Job: carry a motor's rotor and turn the input of a strain wave reducer, in the joint drive of a walking exoskeleton. Peak torque is 1.29 N·m, thrust up to 72 N either way, at 2,590 rpm.

Zero is the reducer-side face of the front bearing; plus is towards the reducer.

- Two 6801 bearings (12 x 21 x 5), at 0 to -5 and -14 to -19, with a loose spacer between their inner rings. Inner rings are 14.9 mm across at the shoulder.
- A snap ring of 18.6 mm inside diameter in front of the first bearing; the shaft goes in through it.
- Fixed plate face at +2.5.
- Wave generator: face at +7.5, bore 24, 6.5 thick, four M3 screws on a 30 mm circle.
- Rotor hub: against the rear bearing, bore 12, round for the first 1 mm and then with a flat 5 mm from the axis, closed at -25.5, held by a central M4 screw.

Grease reaches the reducer end. 80 a year.

Bearings and hub fix a 12 mm shaft, and torque hardly loads it: 1.29 N·m gives about 5 MPa of shear at the flat. I turn it from 42CrMo4 for firm bearing seats and for threads that survive service.

One end is a 37 mm flange, 4 mm thick, with four M3 threads and a 23.98 mm pilot, 5 mm long, that centres the wave generator. The flange starts at +3.5 and so runs 1 mm clear of the fixed plate.

Between flange and front bearing the shaft is 14.5 mm across. That shoulder bears on the inner ring only and passes the snap ring with 2 mm to spare on each side.

The other end has a milled flat 5 mm from the axis, which drives the rotor, and an M4 thread 12 mm deep. The shaft stops at -25, short of the hub's closed end, so the one screw clamps hub, both inner rings and spacer against the shoulder.

CAD program (build123d, mm):

```python
"""Rotor shaft. The rotor sits on the flat at one end, the wave generator on the flange at the other.
Z points towards the reducer; the brief's zero, the front bearing's reducer-side face, lies at Z = -5."""

import math
from build123d import *

CLOSE_FIT = 0.02
LEAD_IN = 0.5
SPLINE_Z = -1.5
WAVE_BORE, WAVE_PCD, WAVE_Z = 24, 30, (2.5, 9)
SHAFT_D, SHAFT_END, SHAFT_FLAT, SHAFT_SHOULDER, SHAFT_TAP = 12, -30, 5, 14.5, 12
BEARING_WIDTH = 5
BEARING_Z = (-24, -10)
UP, DOWN = (0, 0, 1), (0, 0, -1)


def sin(angle):
    return math.sin(math.radians(angle))


def cos(angle):
    return math.cos(math.radians(angle))


def polar(r, angle):
    return r * cos(angle), r * sin(angle)


def circle_of(pcd, count, start=0):
    return [polar(pcd / 2, start + k * 360 / count) for k in range(count)]


def at(spots, z, dy=0):
    return [(x, y + dy, z) for x, y in spots]


def facing(spot, out):
    return Location(Plane(spot, z_dir=out))


def layer(sketch, z0, z1, mode=Mode.ADD):
    extrude(sketch.moved(Pos(0, 0, z0)), amount=z1 - z0, dir=UP, mode=mode)


def pocket(sketch, z0, z1):
    layer(sketch, z0, z1, Mode.SUBTRACT)


def panel(x0, x1, y0, y1, r=0):
    with BuildSketch() as sketch:
        with Locations(((x0 + x1) / 2, (y0 + y1) / 2)):
            RectangleRounded(abs(x1 - x0), abs(y1 - y0), r) if r else Rectangle(abs(x1 - x0), abs(y1 - y0))
    return sketch.sketch


def polygon(points):
    with BuildSketch() as sketch:
        with BuildLine():
            Polyline(points, close=True)
        make_face()
    return sketch.sketch


def spin(profile, mode=Mode.ADD):
    """Revolves a profile of (radius, z) about Z."""
    revolve(polygon(profile).moved(Rot(90, 0, 0)), Axis.Z, mode=mode)


def holes(spots, out, d, depth, head=()):
    """Holes that enter at the spots, against the direction out; head is the mouth's profile of (radius, z)."""
    with BuildPart(mode=Mode.PRIVATE) as tool:
        spin([(0, 0), *(head or [(d / 2, 0)]), (d / 2, -depth), (0, -depth)])
    with Locations(*[facing(spot, out) for spot in spots]):
        add(tool.part, mode=Mode.SUBTRACT)


WAVE_SCREWS = circle_of(WAVE_PCD, 4, 45)

pilot, top, shoulder = (WAVE_BORE - CLOSE_FIT) / 2, WAVE_Z[0] + 5, BEARING_Z[1] + BEARING_WIDTH
flange = WAVE_PCD / 2 + 3.5
with BuildPart() as part:
    spin([(0, top), (pilot - LEAD_IN, top), (pilot, top - LEAD_IN), (pilot, WAVE_Z[0]), (flange, WAVE_Z[0]), (flange, SPLINE_Z), (SHAFT_SHOULDER / 2, SPLINE_Z),
          (SHAFT_SHOULDER / 2, shoulder), (SHAFT_D / 2, shoulder), (SHAFT_D / 2, SHAFT_END + LEAD_IN), (SHAFT_D / 2 - LEAD_IN, SHAFT_END), (0, SHAFT_END)])
    pocket(panel(-SHAFT_D, SHAFT_D, SHAFT_FLAT, SHAFT_D), SHAFT_END, BEARING_Z[0] - 0.5)
    holes([(0, 0, SHAFT_END)], DOWN, 4, SHAFT_TAP)
    holes(at(WAVE_SCREWS, SPLINE_Z), DOWN, 3, WAVE_Z[0] - SPLINE_Z)

result = part.part
```
